A drone's folding leg must click open and stay there until a hand folds it. This part is the click. u runs outboard from the rotor axis, z from the floor.

- The leg pivots at u 28.5, z 112. Its horn, 8 wide, has a crest at u 29.6, z 121.6, rounded to 0.8, with an outer flank at 70° to level. Folding swings the crest outboard.
- The horn must be kept against its stop without play, and released by about 5 N at the foot, 112 below the pivot.
- Seat: a flat facing down at z 123.8, from u 9.9 to 17.4, in a recess 7.9 wide, with one 2.2 mm screw from below at u 13.
- A bar crosses underneath at u 24 to 27, up to z 122.3. The lugs beside it are 8.4 apart.
- Outdoors, some damp grass; 200,000 a year.

With 12 to 13 mm from the seat's end to the horn, a plastic finger would creep under constant load. A steel leaf doesn't, and stainless 301 also stands damp grass.

The leaf is 0.7 mm thick and 7.6 mm wide, flat on its seat, and passes 0.8 mm over the bar. Its end bends down by 70°, to match the horn's flank, on an inner radius of four thicknesses. The hook sits 0.3 mm into the horn's place, for a preload that is to take up play. An overlap of 0.1 mm can fail to: the 2.4 mm hole lets the leaf shift by 0.1 mm either way on its 2.2 mm screw, which can use up all of it. With 0.3 mm, that shift leaves nearly 0.2 mm of overlap for the bend's own tolerance.

To fold the leg, the crest lifts the hook by 0.92 mm. That takes about 60 N and bends the root to 3 × 190,000 × 0.7 × 0.92 / (2 × 12.4²) = 1,190 MPa, so the strip must be very hard, and the release force is to be tested.

It is blanked along the grain, pierced for the screw and formed over a mandrel. The corners have 0.5 mm radii, and tumbling takes off the burrs.

CAD program (CadQuery, mm):

```python
"""Leg spring."""

import math

import cadquery as cq

LEAF_T, LEAF_W, LEAF_Z, LEAF_TAIL_U, LEAF_SCREW_U, LEAF_HOLE_D, LEAF_CORNER = 0.7, 7.6, 123.1, 10.2, 13, 2.4, 0.5
HOOK_U, HOOK_R, HOOK_ANGLE, HOOK_L = 26.8, 4 * LEAF_T, 70, 1.2  # the hook is drawn 0.3 into the horn, to keep it against the bar in spite of the screw's play


def hook_point(radius, along):
    """A point at a radius from the bend's centre, and so far along the hook's straight end."""
    angle = math.radians(HOOK_ANGLE)
    return (
        HOOK_U + radius * math.sin(angle) + along * math.cos(angle),
        LEAF_Z - HOOK_R + radius * math.cos(angle) - along * math.sin(angle),
    )


# A leaf of spring strip, screwed up against its seat, whose hook lies on the horn's outer flank
top = LEAF_Z + LEAF_T
leaf = (
    cq.Workplane("XZ")
    .moveTo(LEAF_TAIL_U, top)
    .lineTo(HOOK_U, top)
    .tangentArcPoint(hook_point(HOOK_R + LEAF_T, 0), relative=False)
    .lineTo(*hook_point(HOOK_R + LEAF_T, HOOK_L))
    .lineTo(*hook_point(HOOK_R, HOOK_L))
    .lineTo(*hook_point(HOOK_R, 0))
    .tangentArcPoint((HOOK_U, LEAF_Z), relative=False)
    .lineTo(LEAF_TAIL_U, LEAF_Z)
    .close()
    .extrude(LEAF_W / 2, both=True)
    .edges()
    .filter(lambda edge: abs(edge.Length() - LEAF_T) < 0.01)
    .fillet(LEAF_CORNER)
)
screw_hole = (
    cq.Workplane("XY", origin=(LEAF_SCREW_U, 0, LEAF_Z + LEAF_T / 2))
    .circle(LEAF_HOLE_D / 2)
    .extrude(LEAF_T, both=True)
)

result = leaf.cut(screw_hole)
```
